- The visible grip over a steel carrying tube on the left side of a robot mower. Two people lift the machine by the tubes; the steel takes the weight, and the grip must be kind to the hand.
- Tube: 16 mm square, level, with two upright 4.5 mm holes 110 mm apart. Datum: the front hole, on the tube's top face.
- The tube runs from 135 ahead of the datum to 185 behind it.
- In front, the grip disappears into a camera housing that ends 27 ahead of the datum and is notched to suit it.
- Behind, a tail housing begins 173.4 behind the datum.
- Toward the machine's middle, a sheet edge lies 39 from the tube's centre line, as far as 137 behind the datum. Keep 20 mm free for fingers there.
- The same sheet, 3 mm thick, lies on the tube's top face from the tube's front end to 72 ahead of the datum. From 137 to 176 behind the datum, its edge lies 21 from the tube's centre line.
- No fixings may show from above. Sun, rain and frost.
- Yearly need: 4,000.

Since the tube carries the load, the grip can be a light shell. I mould it in ASA, which keeps its colour in the sun, with 2.5 mm walls. It is a hood, open below, that drops over the tube. The sides lean in by about a degree, so it also leaves a plain mould without slides.

It is 242 mm long and ends 0.4 mm ahead of the tail housing. The width falls from about 40 mm in front to 31 mm at the rear, and the roof from 34 to 20 mm above the tube. At least 22 mm stays free for the fingers on the inner side, as far as 137 mm behind the front hole. Over the last 36 mm the sheet comes within about 5 mm of the grip, and no finger fits between them.

Two bosses of 8.4 mm grow down from the roof and stand on the tube at its holes. Thread-forming screws come up through the tube from below, so nothing shows on top. With 32 mm screws, 16 mm pass through the tube and 16 mm hold in the boss.

The lower edge runs level, 10 mm below the tube's top face over the whole length. The tube is 16 mm high, so its lowest 6 mm stand clear of the hood, and the fingers lift by the steel. An edge that sloped from 10 mm in front to 24 mm at the rear would hang below the steel from 35 mm behind the front hole, by up to 8 mm: there the fingers would lift by two plastic edges 2.5 mm thick, and the weight would go through the shell and its screws.

The model, in FreeCAD:

```python
"""Left rail: the grip over the left carrying tube.

x points to the mower's tail, y to its right, z up; the brief's datum lies at (235, -196, 283).
The grip is drawn for the right side and mirrored at the end.
"""

import math
import FreeCAD as App
import Part
from FreeCAD import Vector


def tan(degrees):
    return math.tan(math.radians(degrees))


BOSS_D, BOSS_DRAFT, PILOT_D = 8.4, 0.6, 3.3
SHEET = 3
LEDGE_Z = 286
RAIL_X = (166, 408)
RAIL_RINGS = [
    [(150, 223, 250), (420, 211, 250), (420, 179, 250), (150, 182, 250)],
    [(151, 222, 308), (419, 210, 290), (419, 180, 297), (151, 183, 313)],
    [(153, 212, 318), (417, 200, 302), (417, 184, 302), (153, 187, 318)],
]
RAIL_FOOT = (273, 273)  # the lower edge, front and rear: 6 above the tube's underside, so that fingers lift by the steel
TUBE_Y = 196
RAIL_SCREWS_X = (235, 345)


def bosses(places, length):
    """Bosses for thread-forming screws; each place is the centre of a boss's end face."""
    return [Part.makeCone(BOSS_D / 2, BOSS_D / 2 + length * tan(BOSS_DRAFT), length, p) for p in places]


def pilots(places, depth, draft=BOSS_DRAFT / 2):
    return [Part.makeCone(PILOT_D / 2, PILOT_D / 2 - depth * tan(draft), depth, p) for p in places]


def sunk(rings, inset):
    """The corners of a cage, moved inward square to the faces that meet at each; the first ring moves down instead."""
    moved, count = [], len(rings[0])
    for i, ring in enumerate(rings):
        row = []
        for j, p in enumerate(ring):
            along = [p - ring[j - 1], ring[(j + 1) % count] - p]
            rising = [b[j] - a[j] for a, b in zip(rings, rings[1:])][max(i - 1, 0):i + 1]
            wanted = [(a.cross(r).normalize(), -inset) for a in along for r in rising]
            flat = i in (0, len(rings) - 1)
            if flat:
                cap = sum((a.cross(b) for a, b in zip(ring, ring[1:] + ring[:1])), Vector()).normalize()
                wanted.append((cap, -inset))
            step = Vector()
            for _ in range(40):
                for normal, distance in wanted:
                    step = step + normal * (0.5 * (distance - normal.dot(step)))
            if flat:
                step = step + cap * (-inset - cap.dot(step))
            row.append(p + step)
        moved.append(row)
    return moved


def cage(rings, inset=0):
    """A solid over rings of corners (x, y, z), from the bottom up; the first and last ring are flat.
    inset gives the same body that far inside."""
    # counter-clockwise, seen from above
    rings = [[Vector(*p) for p in reversed(ring)] for ring in rings]
    if inset:
        rings = sunk(rings, inset)
    count = len(rings[0])
    faces = [Part.Face(Part.makePolygon(ring + ring[:1])) for ring in (rings[0], rings[-1])]
    for low, high in zip(rings, rings[1:]):
        for j in range(count):
            k = (j + 1) % count
            faces.append(Part.makeRuledSurface(Part.makeLine(low[j], low[k]), Part.makeLine(high[j], high[k])))
    return Part.makeSolid(Part.makeShell(faces))


def rail_body(inset=0):
    return cage(RAIL_RINGS, inset)


def rail_cut():
    (x0, x1), (z0, z1) = RAIL_X, RAIL_FOOT
    side = [(x0, z0), (x1, z1), (x1 - 1, 330), (x0 + 1, 330), (x0, z0)]
    profile = Part.makePolygon([Vector(x, -400, z) for x, z in side])
    return Part.Face(profile).extrude(Vector(0, 800, 0))


def make_rail():
    feet = [Vector(x, TUBE_Y, LEDGE_Z - SHEET) for x in RAIL_SCREWS_X]
    inside, boss_limit = rail_body(2.5), rail_body(1)
    rail = rail_body().cut(inside).common(rail_cut())
    for boss in bosses(feet, 40):
        rail = rail.fuse(boss.common(boss_limit))
    rail = rail.removeSplitter()
    for pilot in pilots(feet, 40):
        rail = rail.cut(pilot.common(inside))
    return rail


result = make_rail().mirror(Vector(0, 0, 0), Vector(0, 1, 0))
Part.show(result)
```
